Under the lower thigh strap of a walking-assist brace, the wearer needs a cushion. The strap is 38 mm wide and bridges the front opening of a rigid cuff.

- The cuff's wall lies between 58 and 62 mm radius from the thigh's axis, and its opening spans 124°. A foam lining 6 mm thick lies inside the wall, and ends 8° short of the opening on each side.
- The strap runs on the 62 mm radius. The cushion is sewn to its inner face.
- In stance the strap presses on the thigh with about 170 N, once a step.

The cushion has to go on and off with the strap, bend flat when the cuff is opened, and keep the strap's edges off the skin. Expect sweat. We build three braces a year with one cushion in each.

Foam sheet, cut flat, does this job: it bends with the strap and can be sewn. I make it 4 mm thick, the same as the cuff's wall, so that its inner face carries on from the wall's inside at 58 mm. The lining's face lies 6 mm further in, at 52 mm, so a thigh that is no fuller in front than that meets the cushion only when the strap is drawn in by 6 mm.

It spans 118° of the 124° opening, which leaves about 3 mm at each end so that the foam isn't pinched against the cuff's edges. That holds with the strap on its 62 mm radius. Drawn in by 6 mm, the strap takes up about 9 mm at the end where it closes, and the foam there would run onto the cuff's edge: try the strap on the wearer first, with a shorter strip of the same foam loose under its middle, and cut that end of the foam back by what the strap takes up before sewing. The flat blank is 124 mm long. At 44 mm wide it stands 3 mm past the strap on both sides, and so covers the webbing's edges. The corners are rounded to 8 mm.

With the strap on its 62 mm radius, the mean pressure is 170 N over 44 × 99 mm, about 39 kPa. Drawn in by 6 mm, the strap runs straight from the cuff's edges to the thigh, and the cushion bears on only 44 × 62 mm, at about 62 kPa. Either would flatten soft open-cell foam, which also soaks up sweat, so the sheet has to be a firm closed-cell foam.

CAD program (FreeCAD, mm):

```python
"""Lower thigh strap pad. One end of its outer face is at the origin; the thigh's axis runs along z through (0, 62)."""

import FreeCAD as App
import Part
from FreeCAD import Vector

SHELL_WALL = 4
STRAP_PAD_T = 4

r = 58 + SHELL_WALL  # the pad's outer face
first, last = 28, 152  # the cuff's opening, in degrees
width = 28  # of the strap
angle = last - first - 6
t, half, corner = STRAP_PAD_T, (width + 16) / 2, 8

# The pad's end, turned about the thigh's axis
end = Part.Face(Part.makePolygon([
    Vector(0, 0, -half),
    Vector(0, t, -half),
    Vector(0, t, half),
    Vector(0, 0, half),
    Vector(0, 0, -half),
]))
piece = end.revolve(Vector(0, r, 0), Vector(0, 0, 1), angle)

# The four corners: the only edges as long as the pad is thick
corners = [e for e in piece.Edges if abs(e.Length - t) < 0.01]
piece = piece.makeFillet(corner, corners)

result = piece
Part.show(result)
```
